At a robot's elbow, one fork ear must hold the end of the main pin and also carry a levelling plate that turns outside it on the same axis. The ear's outer face is the datum.

- Ear: 36 mm thick, bored 65, six M6 threads on a 96 mm circle.
- Main pin: 50 mm, sliding, ending 3.3 mm inside the face. Its bearing's inner ring lies 49 mm inside and is preloaded through a shim of about 1 mm.
- Arm's shaft seal: 65 × 80 × 8, in the hub beside the ear. Its lip runs about 42 mm inside, on whatever presses on the shim.
- Levelling plate: two taper bearings, 50 mm bore and 20 wide, the first starting 14 mm outside, with 4 mm of shims between them and an M50 × 1.5 locknut, 14 high, after them. A 0.3 mm grease ring lies under the first.
- The plate's back passes 13 mm from the ear.
- The levelling rods load it with up to 10 kN.
- It must come out for re-shimming. 300 a year.

Two jobs on one axis are best done by one piece, because no joint between the two seats can then shift. I turn it from a slug of 42CrMo4 bar bought at 30 HRC. That gives a firm journal and thread without later hardening.

Inward, a 65 mm spigot reaches 48 mm through the ear and presses on the shim. It is bored 50 mm and 45 deep for the main pin. Its outside is finished to Ra 0.8 or finer and tapered at the tip, because the arm's seal slides over it and runs on it. A 116 mm flange, 10 thick, lies on the ear with its screw heads sunk, 3 mm clear of the turning plate.

Outward, a 62 mm shoulder ends at 13.7 mm, so the grease ring brings the first bearing to 14. The journal is 49.98 mm, for bearings that slide on by hand. A relief groove separates it from the locknut's thread. Two M6 threads in the flange push the piece out of its seat when the shim must be changed.

The part in FreeCAD (millimetres):

```python
"""Elbow trunnion."""

import math

import FreeCAD as App
import Part
from FreeCAD import Vector

CLEAR = {3: 3.4, 4: 4.5, 5: 5.5, 6: 6.6, 8: 9, 10: 11, 12: 13.5, 16: 17.5, 20: 22}
SINK = {6: 11, 8: 15, 10: 18, 12: 20, 16: 26}
LEAD_IN = 0.8
SLIP = 0.04
ELBOW_LOCK = 14
PIN_D = 50
TAPER_WIDE = 20
TAPER_DEEP = 30
PIN_PLAY = 0.02
CAP_D, CAP_THICK, CAP_R, CAP_SCREWS, SPIGOT_D, CAP_BORE = 116, 10, 48, 6, 65, 45
EAR = 36
EAR_GAP = 3
SHIM, GREASE_RING = 1, 0.3  # the shims are picked at assembly, to preload the bearings
SPIGOT = EAR + EAR_GAP + TAPER_DEEP - TAPER_WIDE - SHIM
ELBOW_HALF = 78
FORK = ELBOW_HALF + EAR_GAP
PLATE_BACK = 131


def circle(radius, count, start=0, z=0):
    angles = [math.radians(start + k * 360 / count) for k in range(count)]
    return [Vector(radius * math.cos(a), radius * math.sin(a), z) for a in angles]


def turned(*corners):
    """The half section (r, z) of a round piece, revolved about z."""
    points = [Vector(r, 0, z) for r, z in corners]
    face = Part.Face(Part.makePolygon(points + points[:1]))
    return face.revolve(Vector(0, 0, 0), Vector(0, 0, 1), 360)


def drilled(shape, places, d, deep):
    for p in places:
        shape = shape.cut(Part.makeCylinder(d / 2, deep, p - Vector(0, 0, deep)))
    return shape


def counterbored(shape, places, m, deep, sink):
    shape = drilled(shape, places, CLEAR[m], deep)
    return drilled(shape, places, SINK[m], sink)


PIN_R = (PIN_D - PIN_PLAY) / 2
CAP_INSIDE = [(PIN_D / 2, CAP_BORE - SPIGOT), (PIN_D / 2, LEAD_IN - SPIGOT), (PIN_D / 2 + LEAD_IN, -SPIGOT)]
CAP_OUTSIDE = [(SPIGOT_D / 2 - 1.5, -SPIGOT), ((SPIGOT_D - SLIP) / 2, 3 - SPIGOT), ((SPIGOT_D - SLIP) / 2, 0), (CAP_D / 2 - 0.5, 0), (CAP_D / 2, 0.5), (CAP_D / 2, CAP_THICK - 1.5), (CAP_D / 2 - 1.5, CAP_THICK)]
STUB_FROM = PLATE_BACK - FORK - EAR  # the trunnion's journal, on which the elbow plate turns
STUB_TO, STUB_END = STUB_FROM + 2 * TAPER_WIDE + 4, STUB_FROM + 2 * TAPER_WIDE + 5 + ELBOW_LOCK
TRUNNION_SECTION = [(0, CAP_BORE - SPIGOT), *CAP_INSIDE, *CAP_OUTSIDE, (31, CAP_THICK), (31, STUB_FROM - GREASE_RING), (PIN_R, STUB_FROM - GREASE_RING), (PIN_R, STUB_TO - 3), (PIN_D / 2 - 1.2, STUB_TO - 3), (PIN_D / 2 - 1.2, STUB_TO + 1),
                    (PIN_R, STUB_TO + 1), (PIN_R, STUB_END - 1), (PIN_R - 1, STUB_END), (0, STUB_END)]

part = turned(*TRUNNION_SECTION)
part = counterbored(part, circle(CAP_R, CAP_SCREWS, 30, CAP_THICK), 6, CAP_THICK, 6.2)
# two threads by which it is eased out of its seat
part = drilled(part, circle(CAP_R, 2, 0, CAP_THICK), 6, CAP_THICK)

result = part
Part.show(result)
```
